In an electric cylinder this part joins the motor, the screw's bearing housing and the barrel, and passes the thrust to four rods beside the motor. Datum: the motor's mounting face on the cylinder's axis, z away from the motor, mm.

- Motor: 80 square, pilot 70 × 3, four M5 screws on a 90 circle at 45°.
- A coupling turns on the axis and sweeps 46.
- Bearing housing: collar 62 f7, 3.4 thick, lower face at z 15.
- Barrel: 70 square, end face at z 18.4, M6 threads at (±25, ±25). It clamps the collar.
- Rods: 12 in diameter, M6 threads, ending at z 0 at (±45, ±45).
- Sensor leads pass at (±15, 46).
- An M6 screw for a conduit clip enters the -x edge.
- Thrust 4,000 N either way, torque 7.2 N m. Motor and screw must line up.
- 360 a year.

Two registers on opposite faces must share one axis, so the plate is milled from 6061-T6, 110 mm square and 18 mm thick, and then anodised. The motor side has a 70 H7 pilot seat, 3.5 mm deep. The other side has a 62 H7 recess, 3 mm deep. The 3.4 mm collar stands 0.4 mm proud of it, so the barrel's screws clamp the collar and not the plate's face.

The barrel's screws come from the motor side, partly under the pilot. Their counterbores are 10 mm deep: a 6 mm head then clears the 3 mm pilot by 1 mm, and 8 mm of metal stays under nearly all of it.

A 48 mm bore clears the coupling. The rods' screws are counterbored from the barrel side. Two 6 mm holes pass the sensor leads.

The part in FreeCAD (millimetres):

```python
"""Motor plate."""

import math
import FreeCAD as App
import Part
from FreeCAD import Vector


def cos(angle):
    return math.cos(math.radians(angle))


def grid(x, y, x0=0, y0=0):
    """Four places at plus and minus x and y about (x0, y0)."""
    return [(x0 + x, y0 + y), (x0 - x, y0 + y), (x0 - x, y0 - y), (x0 + x, y0 - y)]


PITCH = {3: 0.5, 4: 0.7, 5: 0.8, 6: 1, 8: 1.25, 10: 1.5, 12: 1.75}  # ISO metric coarse
CLEAR = {3: 3.4, 4: 4.5, 5: 5.5, 6: 6.6, 8: 9}
COUNTERBORE = {4: (8, 4.5), 6: (11, 6.5)}  # diameter, depth
LEAD_IN = 0.5
CAGE = 110
CAGE_CORNER = 8
TIE_HOLES = grid(45, 45)
MOTOR_PLATE_T = 18
MOTOR_PILOT = 70
MOTOR_HOLES = grid(45 * cos(45), 45 * cos(45))
COUPLING_ROOM, PILOT_DEEP = 48, 3.5
BARREL_HOLES = grid(25, 25)
SLOT_X = 15
HOUSING_FLANGE_D = 62
HOUSING_SUNK = 3
BARREL_HEAD_DEEP = 10  # the barrel's screws lie under the motor's pilot
SWITCH_CABLE_HOLES, SWITCH_CABLE_HOLE = [(-SLOT_X, 46), (SLOT_X, 46)], 6
PLATE_CLIP_THREAD = 12


def holes(points, d, z0, z1):
    return [Part.makeCylinder(d / 2, abs(z1 - z0), Vector(x, y, min(z0, z1))) for x, y in points]


def counterbores(points, thread, z_head, z_other, deep=None):
    head_d, head_deep = COUNTERBORE[thread]
    z_seat = z_head + math.copysign(deep or head_deep, z_other - z_head)
    return holes(points, CLEAR[thread], z_head, z_other) + holes(points, head_d, z_head, z_seat)


def turned(profile):
    """A body of revolution about z from (diameter, z) points."""
    points = [Vector(d / 2, 0, z) for d, z in profile]
    section = Part.Face(Part.makePolygon(points + points[:1]))
    return section.revolve(Vector(0, 0, 0), Vector(0, 0, 1), 360)


def solid(outside):
    return [(0, outside[0][1]), *outside, (0, outside[-1][1])]


plate = Part.makeBox(CAGE, CAGE, MOTOR_PLATE_T, Vector(-CAGE / 2, -CAGE / 2, 0))
plate = plate.makeFillet(CAGE_CORNER, [e for e in plate.Edges if e.BoundBox.ZLength > MOTOR_PLATE_T / 2])

# the motor's pilot, H7; its seam is turned into a barrel screw's counterbore
pilot = turned(solid([(MOTOR_PILOT + 2 * LEAD_IN, 0), (MOTOR_PILOT, LEAD_IN), (MOTOR_PILOT, PILOT_DEEP)]))
pilot = pilot.rotated(Vector(0, 0, 0), Vector(0, 0, 1), 45)
housing = turned(solid([
    (HOUSING_FLANGE_D, MOTOR_PLATE_T - HOUSING_SUNK),
    (HOUSING_FLANGE_D, MOTOR_PLATE_T - LEAD_IN),
    (HOUSING_FLANGE_D + 2 * LEAD_IN, MOTOR_PLATE_T),
]))

cuts = holes([(0, 0)], COUPLING_ROOM, 0, MOTOR_PLATE_T)
cuts += [pilot, housing]
cuts += counterbores(BARREL_HOLES, 6, 0, MOTOR_PLATE_T, BARREL_HEAD_DEEP)
cuts += counterbores(TIE_HOLES, 6, MOTOR_PLATE_T, 0)
cuts += holes(MOTOR_HOLES, 5, 0, MOTOR_PLATE_T)
cuts += holes(SWITCH_CABLE_HOLES, SWITCH_CABLE_HOLE, 0, MOTOR_PLATE_T)
for d, deep in ((6, PLATE_CLIP_THREAD), (6 - PITCH[6], PLATE_CLIP_THREAD + 3 * PITCH[6])):  # M6 in the -x edge, for the conduit clip's screw
    cuts.append(Part.makeCylinder(d / 2, deep, Vector(-CAGE / 2, 0, MOTOR_PLATE_T / 2), Vector(1, 0, 0)))

for tool in cuts:
    plate = plate.cut(tool)

result = plate.removeSplitter()
Part.show(result)
```
